- Gives lift to an underwater vehicle that works at 300 m (3.0 MPa): at least 1.3 kg in sea water from each block.
- Fills one quarter of the space round a pressure tube. Datum: the tube's axis, angles from the top bar.
- Tube radius 145; skin's inside radius 205.
- Bars at the quarter's edges: 70 wide at the top, 50 wide at the sides and bottom. The same block should suit all four quarters.
- Round bases on the top bar overhang it, with their underside 198 above the axis.
- A cable bundle runs through at 45°, radius 176, in windows 32 wide.
- M8 rods along the hull, at radius 170, 22 and 68°, carry the blocks.
- Clear lengths between frames: 178, 356 and 534.
- 300 a year.

The clear lengths are one, two and three times 178 mm, so one block, 176 mm long, serves them all and 300 a year are cut to one outline. The material is rigid closed-cell PVC foam of 250 kg/m³, a grade rated for 300 m, routed and then sealed with epoxy. Blocks of 178 mm would take up the whole clear length, with no play and no room for the epoxy on their ends, and a sealed row wouldn't go in. The 2 mm that each block is shorter leave 0.5 mm for the coat on each end and 1 mm of play. A row of three so has 3 mm of play along the rods, which still carry it.

The section runs from radius 146 to 203 mm, 1 mm off the tube and 2 mm off the skin. One edge stands 37 mm from the centre plane and the other 27 mm, which is 2 mm beside the wide and the narrow bar. Turned end for end, the block fits the opposite hand. Its top is cut flat at 197 mm, under the overhanging bases.

A 32 mm duct takes the cables, and two 10 mm holes pass the rods. About 1.93 litres remain, and 1.93 x (1.025 - 0.25) gives 1.5 kg of lift.

The model, in CadQuery:

```python
"""Flank foam."""

import math
import cadquery as cq

WINDOW_R = 176
WINDOW_W = 32
ROD_R, ROD_CLOCKS = 170, (22, 68, 112, 158, 202, 248, 292, 338)
FOAM_R = 203
FOAM_BORE_R = 146
FOAM_L = 176  # 2 less than the clear length: epoxy on both ends, and play
FOAM_CLEAR, FOAM_TOP = (37, 27), 197  # beside the bars, and under the round bases on the top bar


def polar(clock, r):
    return r * math.sin(math.radians(clock)), r * math.cos(math.radians(clock))


FOAM_ROD_HOLE = 10

envelope = cq.Workplane("XY", origin=(*FOAM_CLEAR, 0)).box(
    FOAM_R, FOAM_TOP - FOAM_CLEAR[1], FOAM_L, centered=False
)

result = (
    cq.Workplane("XY")
    .circle(FOAM_R)
    .circle(FOAM_BORE_R)
    .extrude(FOAM_L)
    .intersect(envelope)
    .pushPoints([polar(45, WINDOW_R)])
    .circle(WINDOW_W / 2)  # cable duct
    .cutBlind(FOAM_L)
    .pushPoints([polar(c, ROD_R) for c in ROD_CLOCKS[:2]])
    .circle(FOAM_ROD_HOLE / 2)
    .cutBlind(FOAM_L)
)
```
